Nine specimen baskets must stay under solvent while they slide into a dryer's chamber, then drain over two minutes or more. Design their carrier; 120 a year.

The chamber is 63.5 mm across, 82 mm long. Distances run rearward from its front wall, heights from its axis.
- **Door:** screws shut, pushing the carrier. Its face stops at 82.4 mm, with a 5.3 mm central hole, 19 mm deep.
- **Floor pin:** 3 mm thick, at 4 mm under the fill jet, top at −17 mm. Allow 10° of roll.
- **Drain slider:** 7.96 × 72 mm, sprung forward; the pin pushes it back 3 mm. Its groove is then over the drain port at 71 mm, its spring 1.5 mm proud. An M3 × 6 cap screw from below, at 20.9 mm, reaches into a second groove, 7 mm wide, which leaves the slider 4.4 mm thick, and stops it going forward.
- **Covers:** three, 16 × 68 × 1.5 mm, each with three 10.4 mm baskets reaching 12.7 mm below.

Stay below +6.5 mm. Liquid CO2, ethanol, acetone; 83 bar all round.

I turn the hull from 6061-T6 bar, mill the troughs and ream the slider's bore. Bare aluminium suits these fluids.

Two 63.3 mm flanges guide it with 0.2 mm clearance, and a tapered nose finds the chamber. The door pushes a 20 mm spigot on its 1 mm tip, so its turning hardly rolls the boat.

Three troughs, 64 × 13 mm, reach 14 mm below the covers and clear the baskets by 1.3 mm. A channel joins them, so one 0.75 mm hole drains all three. They hold 3 × 796 × 14 mm³ = 33 mL; at an estimated 0.12 mL/s that takes over four minutes, to be tested.

The slider's 8 mm bore lies 18 mm below the axis, in the pin's path. At 10° of roll the pin reaches 29 × sin 10° + 1.5 = 6.5 mm sideways, so its notch is 14 mm wide.

Cover lanes start 9.4 mm back, clear of the fill jet.

The part in build123d (millimetres):

```python
"""Boat: z = 0 is its front face, 0.9 mm behind the chamber's front wall; z points forward, and y up from the chamber's axis.

DOOR_SEAT, FILL_Z and DRAIN_PORT_Z count forward from a plane 29 mm behind that wall.
"""

from collections import namedtuple
from math import radians, tan
from build123d import *

Thread = namedtuple("Thread", "name d pitch core")
M3 = Thread("M3", 3, 0.5, 2.5)
EDGE = 0.5
LEAD_IN = 30
RAMP = 20
DOOR_SEAT = -53
SEAL_T = 3.4
TOP = 90
BOTTOM = 270
FILL_Z = 25
DRAIN_PORT_Z = -42
PIN_D = 3
DOOR_SPIGOT_L = 3
DOOR_HOLE_L = 19
BOAT_D, BOAT_WAIST_D, BOAT_NOSE_D, BOAT_L, FRONT_FLANGE, REAR_FLANGE, BOAT_TOP = 63.3, 60, 58, 80.5, 10, 22, 6
SPIGOT_D, SPIGOT_TIP_D, SPIGOT_L = 4.9, 1, 20
BOAT_FRONT = DOOR_SEAT - SEAL_T + DOOR_SPIGOT_L - DOOR_HOLE_L + SPIGOT_L + BOAT_L
LANE_PITCH, LANE_W, LANE_L, LANE_R, LANE_Y, LANE_Z, TROUGH_W, TROUGH_L, TROUGH_Y = 18, 16.5, 70, 1.5, 4, -43.5, 13, 64, -10
LANES = [-LANE_PITCH, 0, LANE_PITCH]
CHANNEL_Z, CHANNEL_W, SUMP_D, SUMP_Y, DRAIN_D, GUTTER_W, GUTTER_Y = -53.5, 8, 3, -12.5, 0.75, 5, -29.5
DRAIN_Z = DRAIN_PORT_Z - BOAT_FRONT  # the boat empties over the drain port
SLIDER_Y = -18
SLIDER_BORE = 8
SLIDER_L = 72
KEEL_MOUTH, KEEL_L, KEEL_R, KEEL_Y = 14, 6.5, 2.5, -15.5  # takes the pin up to 10 degrees off level, before the slider meets it
STOP_Z = -20
STOP_SEAT_Y = -26.4
STOP_SEAT_D = 6
BREATHER_Z = -77
POCKET_L = 13.5
SPRING_L = 15
SLIDER_NOSE = FILL_Z - PIN_D / 2 - BOAT_FRONT
SLIDER_FLOOR = SLIDER_NOSE - SLIDER_L + POCKET_L - SPRING_L
CUT = Mode.SUBTRACT


def radial(angle, z, offset=0):
    """A frame on the vessel's axis whose z points outward at an angle, and whose y points to the rear."""
    return Pos(0, 0, z) * Rot(0, 0, angle - 90) * Pos(offset, 0, 0) * Rot(-90, 0, 0)


def barrel(d, z0, z1, edge=EDGE):
    """The outline of a cylinder with both edges chamfered."""
    return [(d - 2 * edge, z0), (d, z0 + edge), (d, z1 - edge), (d - 2 * edge, z1)]


def cone_length(d, wide_d, angle=LEAD_IN):
    return (wide_d - d) / 2 / tan(radians(angle))


def turned(outline, mode=Mode.ADD):
    """Revolves an outline of (diameter, z) about z."""
    with BuildSketch(Plane.XZ) as section:
        Polygon((0, outline[0][1]), *[(d / 2, z) for d, z in outline], (0, outline[-1][1]), align=None)
    revolve(section.sketch.faces(), Axis.Z, mode=mode)


def rod(d, z0, z1, mode=Mode.ADD):
    with Locations((0, 0, (z0 + z1) / 2)):
        Cylinder(d / 2, abs(z1 - z0), mode=mode)


def bore(d, z0, z1):
    rod(d, z0, z1, CUT)


SPIGOT = [(SPIGOT_TIP_D, -BOAT_L - SPIGOT_L), (SPIGOT_D, cone_length(SPIGOT_TIP_D, SPIGOT_D) - BOAT_L - SPIGOT_L), (SPIGOT_D, -BOAT_L)]
WAIST_RAMP = cone_length(BOAT_WAIST_D, BOAT_D, RAMP)
WAIST = [(BOAT_D, REAR_FLANGE - BOAT_L), (BOAT_WAIST_D, REAR_FLANGE - BOAT_L + WAIST_RAMP),
         (BOAT_WAIST_D, -FRONT_FLANGE - WAIST_RAMP), (BOAT_D, -FRONT_FLANGE)]
HULL = [*SPIGOT, *barrel(BOAT_D, -BOAT_L, 0)[:2], *WAIST, (BOAT_D, -cone_length(BOAT_NOSE_D, BOAT_D, RAMP)), (BOAT_NOSE_D, 0)]

with BuildPart() as boat:
    turned(HULL)
    deck, keel = Plane(radial(TOP, LANE_Z)), Plane(radial(BOTTOM, 0))
    split(bisect_by=deck.offset(BOAT_TOP), keep=Keep.BOTTOM)
    with BuildSketch(deck.offset(LANE_Y)):  # closed lanes for the covers, behind the place that the fill jet strikes
        with GridLocations(LANE_PITCH, 0, len(LANES), 1):
            RectangleRounded(LANE_W, LANE_L, LANE_R)
    extrude(amount=BOAT_D, mode=CUT)
    with BuildSketch(deck.offset(TROUGH_Y)):  # troughs, and the channel that links them and lets tweezers at the covers
        with GridLocations(LANE_PITCH, 0, len(LANES), 1):
            SlotOverall(TROUGH_L, TROUGH_W, rotation=90)
        with Locations((0, LANE_Z - CHANNEL_Z)):
            Rectangle(2 * LANE_PITCH, CHANNEL_W)
    extrude(amount=BOAT_D, mode=CUT)
    with Locations((0, SLIDER_Y)):
        bore(SLIDER_BORE, SLIDER_FLOOR, 0)
    with BuildSketch(keel.offset(-KEEL_Y)) as notch:  # straddles the locating pin
        Trapezoid(KEEL_MOUTH, KEEL_L, 90 - LEAD_IN, align=(Align.CENTER, Align.MIN))
        fillet(notch.vertices().group_by(Axis.Y)[-1], KEEL_R)
    extrude(amount=BOAT_D, mode=CUT)
    with BuildSketch(keel.offset(-GUTTER_Y)):  # lets the chamber floor drain past the flanges
        Rectangle(GUTTER_W, BOAT_L, align=(Align.CENTER, Align.MIN))
    extrude(amount=BOAT_D, mode=CUT)
    with Locations(radial(TOP, DRAIN_Z)):
        bore(SUMP_D, SUMP_Y, TROUGH_Y)
        bore(DRAIN_D, SLIDER_Y, SUMP_Y)
    with Locations(radial(TOP, DRAIN_Z), radial(TOP, BREATHER_Z)):
        bore(SUMP_D, -BOAT_D, SLIDER_Y)
    with Locations(radial(TOP, STOP_Z)):
        bore(STOP_SEAT_D, -BOAT_D, STOP_SEAT_Y)
        bore(M3.d, STOP_SEAT_Y, SLIDER_Y)

result = boat.part
```
